Between the wearer's legs, this part encloses the height clamps on the inner side of a leg brace's calf. From a datum near the guide's middle, heights upward and depths outward from the shell: the guide is 25 mm wide and 10.5 mm deep, runs from -92 to 112 mm, and has an M3 thread at 0. Bars of 19 × 6 mm enter at both ends. Lever pins, 4 × 26 mm and loose in their holes, lie at -75 and 84 mm, 19.2 mm out. Beside them the guide rises to 14.5 mm, and its ears to 23.2 mm. Its riveted lugs and flange, 3 mm thick, reach up to 23 mm to each side of its middle, with rivets up to 8.6 mm out. The shut levers point at each other, 66 mm long and 32 mm wide, with backs 23.5 mm out and the last 9 mm turned up to 25.5 mm; they open by 90° and need a stop there, and fingers must reach their tips. Behind the guide the shell curves away round the calf. Clothing must not catch. 150 a year.

The shape has deep windows, a hollow back and a skirt that follows the shell. At 150 a year a mould for it can't be paid back, so it is sintered from PA12 powder and painted, with 1.6 mm walls.

Its face is 23.5 mm out, level with the levers' backs. If it were flat all along, the turned-up tips would stand 2 mm proud of it, and clothing could catch on them. So it rises to 26 mm along both sides of the scoop and the tips, from -18 to 27 mm, which is 0.5 mm over the tips, and slopes back to 23.5 mm within 8 mm beyond. These ridges are 1 mm wide at the top and widen to their feet, so their outer sides lean in too. Each flap has 0.3 mm of gap at its sides. Round the pins the window narrows to 26.6 mm, so its walls keep the loose 26 mm pins in. Material behind each pin stops the open lever.

The tips end at -9 and 18 mm. Between them, a scoop of 28 mm radius, 7.5 mm deep from the levers' backs, lets a finger under either one. One counterbored M3 screw holds the cover near the guide's middle.

The sides lean in, and the back falls in a curve to a 1.2 mm edge on the shell, so cloth slides over it. This makes the cover handed.

The model, in CadQuery:

```python
"""Inner calf cover."""

from math import asin, cos, radians, sin
import cadquery as cq

CALF_Y = 71.5
M3_CLEAR = 3.4
M3_HEAD = 6.4
SLIP, PLAY = 0.2, 0.5  # between sheets that slide on each other, and where printed or cut edges meet
BAR_W = 19
BAR_T = 6
GUIDE_W = 25
GUIDE_FLOOR = 3
GUIDE_H = 10.5
CHEEK = (-10, 19)
CHEEK_H = 14.5
EAR = 8
DISC_FREE = 1.55
DISC_SQUEEZE = 0.3
SHOE_T = 1
CAM_R = 5
CAM_THROW = 0.7
CAM_PAST = 15  # shut, the cam is this many degrees past dead centre
LEVER_L = 66
LEVER_W = 32
LEVER_PIN_L = 26
CALF_GUIDE_Z, CALF_GUIDE, CALF_CAMS = 182, (-92, 112), (-75, 84)  # the web's height; the ends and the levers' pins from there
COVER_H, COVER_WALL, COVER_TOP = 23.5, 1.6, 1.6
COVER_ROWS = [(0, 0), (10, 0.6), (18, 2.6), (COVER_H, 5.5)]  # height, and how far the sides lean in
COVER_GAP, COVER_BOSS, FLAP_GAP = 0.4, 9.6, 0.3
CALF_COVER_GRIP = 2
CALF_SCOOP = (4.5, 28, 7.5)
RIDGE_H, RIDGE_ENDS, RIDGE_RUN = 26, (-18, 27), 10.5  # beside the levers' turned-up tips the face rises to this height, and slopes down past these ends
RIDGE_TOP, RIDGE_FOOT = (-17.3, 17.3), (-18.6, 19.6)  # the ridges' outer edges, toward the back and the front
CALF_COVER_FRONT, CALF_COVER_R = 24, 11  # at its lower end
SKIRT_EDGE = 1.2  # a calf cover's back runs out on the shell with an edge of this height
CALF_BACK = 22
CALF_ROWS = [(80, 30, -17.5, -24), (110, 30, -17.5, -24), (140, 31, -17.5, -25), (170, 35, -18, -28), (200, 45, -19, -38), (230, 56, -21, -54), (260, 61, -23, -64),
             (290, 65, -25, -68), (320, 68, -26, -69)]  # height; depth of the shell's round back; where a cover's face ends, and where its back meets the shell
CALF_RIM = [(-95, 304, 0), (-50, 304, 200), (27, 295, 16)]  # of shell, covers and liners, from the side: it sweeps down to the front
CALF_FRONT = 24
GUIDE_BASE = GUIDE_FLOOR + BAR_T / 2
CALF_OUT = CALF_Y - GUIDE_BASE
BAR_TOP, DISC_H = GUIDE_FLOOR + BAR_T, DISC_FREE - DISC_SQUEEZE
SHOE_Z = BAR_TOP + SHOE_T + 2 * DISC_H  # the upper shoe, which the cam bears on
CAM_CENTRE = (-CAM_THROW * sin(radians(CAM_PAST)), -CAM_THROW * cos(radians(CAM_PAST)))
LEVER_BACK = CAM_CENTRE[1] + CAM_R
PIN_Z = SHOE_Z + SHOE_T + CAM_R - CAM_CENTRE[1]


def outline(corners):
    """A closed wire through corners (x, y, radius)."""
    face = cq.Face.makeFromWires(cq.Wire.makePolygon([cq.Vector(x, y, 0) for x, y, _ in corners], close=True))
    for x, y, radius in corners:
        if radius:
            corner = min(face.Vertices(), key=lambda v: (v.Center() - cq.Vector(x, y, 0)).Length)
            face = face.fillet2D(radius, [corner])
    return face.outerWire()


def crosswise(radius, width, y, z):
    """A cylinder along X, centred on the middle plane."""
    plane = cq.Plane(origin=(-width / 2, y, z), xDir=(0, 0, 1), normal=(1, 0, 0))
    return cq.Workplane(plane).circle(radius).extrude(width)


CALF_CLAMP = dict(ends=CALF_GUIDE, web=0, cams=CALF_CAMS)


def along_lever(cam, web, near, far):
    """The lower and upper end of a stretch that counts from a lever's pin toward its tip."""
    return sorted(cam + (1 if cam < web else -1) * y for y in (near, far))


def domed(plan_at, wall):
    """A cover's outer body, or with a wall the room in it, from its plan at each inset."""
    rows = [(z * (1 - COVER_TOP / COVER_H) if wall else z, inset) for z, inset in COVER_ROWS]
    return cq.Workplane(obj=cq.Solid.makeLoft([plan_at(inset).translate(cq.Vector(0, 0, z)) for z, inset in rows]))


def tip_ridges():
    """A block with leaning sides, its foot sunk in the face; the levers' windows and the scoop leave a ridge of it at each side."""
    low, high = RIDGE_ENDS
    sections = []
    for z, (back, front), run in ((COVER_H - COVER_TOP / 2, RIDGE_FOOT, RIDGE_RUN), (RIDGE_H, RIDGE_TOP, 0)):
        corners = [(back, low - run, z), (front, low - run, z), (front, high + run, z), (back, high + run, z)]
        sections.append(cq.Wire.makePolygon([cq.Vector(*c) for c in corners], close=True))
    return cq.Workplane(obj=cq.Solid.makeLoft(sections))


def clamp_cover(body, hollow, scoop, grip, ends, web, cams):
    """A shell that goes on over a guide. Each lever lies in a window of its face, flush but for its turned-up tip, and the window's walls keep the pin in."""
    narrow, wide, inside = LEVER_PIN_L + 2 * FLAP_GAP, LEVER_W + 2 * FLAP_GAP, GUIDE_W + 2 * COVER_GAP
    (scoop_y, scoop_r, scoop_depth), hinge = scoop, EAR / 2 - SLIP
    scoop_z = COVER_H + scoop_r - scoop_depth

    def along(width, near, far, low, high=2 * COVER_H):
        return (
            cq.Workplane("XY", origin=(0, 0, low))
            .pushPoints([(0, sum(along_lever(y, web, near, far)) / 2) for y in cams])
            .box(width, far - near, high - low, centered=(True, True, False))
        )

    boss = cq.Workplane("XY", origin=(0, web, GUIDE_H)).circle(COVER_BOSS / 2).extrude(COVER_H - GUIDE_H)
    room = (
        hollow
        .cut(along(wide + 2 * COVER_WALL, CHEEK[0], hinge, CHEEK_H + COVER_GAP))  # the open lever stops on this
        .cut(along(wide + 2 * COVER_WALL, 0, LEVER_L, PIN_Z))
        .cut(crosswise(scoop_r + COVER_TOP, wide + 2 * COVER_WALL, scoop_y, scoop_z))
        .cut(boss)
    )
    cover = body.cut(room).union(tip_ridges())  # cloth passes over the tips on these
    for window in ((narrow, -LEVER_BACK, hinge, GUIDE_H), (narrow, -CAM_R - SLIP, 0, GUIDE_H, PIN_Z), (wide, hinge, LEVER_L + FLAP_GAP, GUIDE_H)):
        cover = cover.cut(along(*window))
    for y in cams:
        cover = cover.cut(crosswise(CAM_R + SLIP, narrow, y, PIN_Z))  # room for the cam's swing
    guide = cq.Workplane("XY", origin=(0, sum(ends) / 2, 0)).box(inside, ends[1] - ends[0] + 2 * COVER_GAP, 2 * GUIDE_H)
    return (
        cover
        .cut(crosswise(scoop_r, wide, scoop_y, scoop_z))
        .cut(guide)
        .copyWorkplane(cq.Workplane("XY", origin=(0, 0, COVER_H)))
        .pushPoints([(0, web)])
        .cboreHole(M3_CLEAR, M3_HEAD, COVER_H - GUIDE_H - grip)
    )


def calf_last(wall=0):
    """The calf shell's outer body, or with a wall the last that it is formed over: flat under the guides, and flaring to the calf behind them."""
    half, (low, high) = CALF_OUT - wall, (CALF_ROWS[0][0], CALF_ROWS[-1][0])
    sections = []
    for z, depth, *_ in CALF_ROWS:
        back = cq.Edge.makeEllipse(half, depth - wall, cq.Vector(-CALF_BACK, 0, z), cq.Vector(0, 0, 1), cq.Vector(0, -1, 0), 180, 360)
        sections.append(cq.Wire.assembleEdges([back, cq.Edge.makeLine(back.endPoint(), back.startPoint())]))
    front = cq.Workplane("XY", origin=(-CALF_BACK, 0, low)).box(CALF_BACK + CALF_FRONT + 10, 2 * half, high - low, centered=(False, True, False))
    return cq.Workplane(obj=cq.Solid.makeLoft(sections)).union(front)


def behind_skirt(wall):
    """What lies behind a calf cover's back, which falls from its face to the shell, steeply at the lower end and nearly tangent to it toward the top; drawn for the leg's outer side, before mirroring, with X to the toe, Y up the leg and Z out from the shell."""
    sections = []
    for z, depth, face, foot in CALF_ROWS:
        turn = asin((-foot - CALF_BACK) / depth)
        out = cq.Vector(-sin(turn) / depth, cos(turn) / CALF_OUT, 0).normalized()
        start = cq.Vector(face, COVER_H + 0.1, 0)
        end = cq.Vector(foot, CALF_OUT * (cos(turn) - 1), 0) + out * (SKIRT_EDGE + SLIP)
        run = end - start
        curve = cq.Edge.makeBezier([start + cq.Vector(a * run.x, b * run.y, 0) for a, b in ((0, 0), (0.3, 0.03), (0.62, 0.45), (1, 1))])
        points = [curve.positionAt(k / 8) + cq.Vector(0, 0, wall).cross(curve.tangentAt(k / 8)) for k in range(9)]
        first, under, far = points[0], points[-1] - out * 4, -2 * CALF_OUT
        corners = [(under.x, -CALF_OUT), (far, -CALF_OUT), (far, 2 * COVER_H), (first.x, 2 * COVER_H)]
        closure = cq.Wire.makePolygon([points[-1], under, *[cq.Vector(x, y, 0) for x, y in corners], first])
        skirt = cq.Edge.makeSpline(points, parameters=[float(k) for k in range(9)])
        section = cq.Wire.assembleEdges([skirt, *closure.Edges()])
        sections.append(section.moved(cq.Location(cq.Plane.named("XZ", (0, z - CALF_GUIDE_Z, 0)))))
    return cq.Workplane(obj=cq.Solid.makeLoft(sections))


def calf_cover_body(wall=0):
    low, rim = CALF_GUIDE[0], [(x, z - CALF_GUIDE_Z, r) for x, z, r in CALF_RIM]

    def plan_at(inset):
        plan = outline([(rim[0][0], low, 0), (CALF_COVER_FRONT, low, CALF_COVER_R), *rim[::-1]])
        if inset + wall:
            plan = plan.offset2D(-inset - wall)[0]
        return plan

    skirt = cq.Solid.extrudeLinear(plan_at(0), [], cq.Vector(0, 0, -CALF_OUT / 2))
    return domed(plan_at, wall).union(cq.Workplane(obj=skirt)).cut(behind_skirt(wall))


def make_calf_cover():
    """Widens upward, and blends into the shell."""
    last = calf_last(-SLIP).rotate((0, 0, 0), (1, 0, 0), -90).translate((0, -CALF_GUIDE_Z, -CALF_OUT))
    way_in = cq.Workplane("XY", origin=(0, CALF_GUIDE[1], 0)).box(BAR_W + 2 * PLAY, BAR_W, 2 * (BAR_TOP + PLAY))
    return (
        clamp_cover(calf_cover_body(), calf_cover_body(COVER_WALL), CALF_SCOOP, CALF_COVER_GRIP, **CALF_CLAMP)
        .cut(last)
        .cut(way_in)  # the shank bar's way in
    )


result = make_calf_cover().mirror("YZ")
```
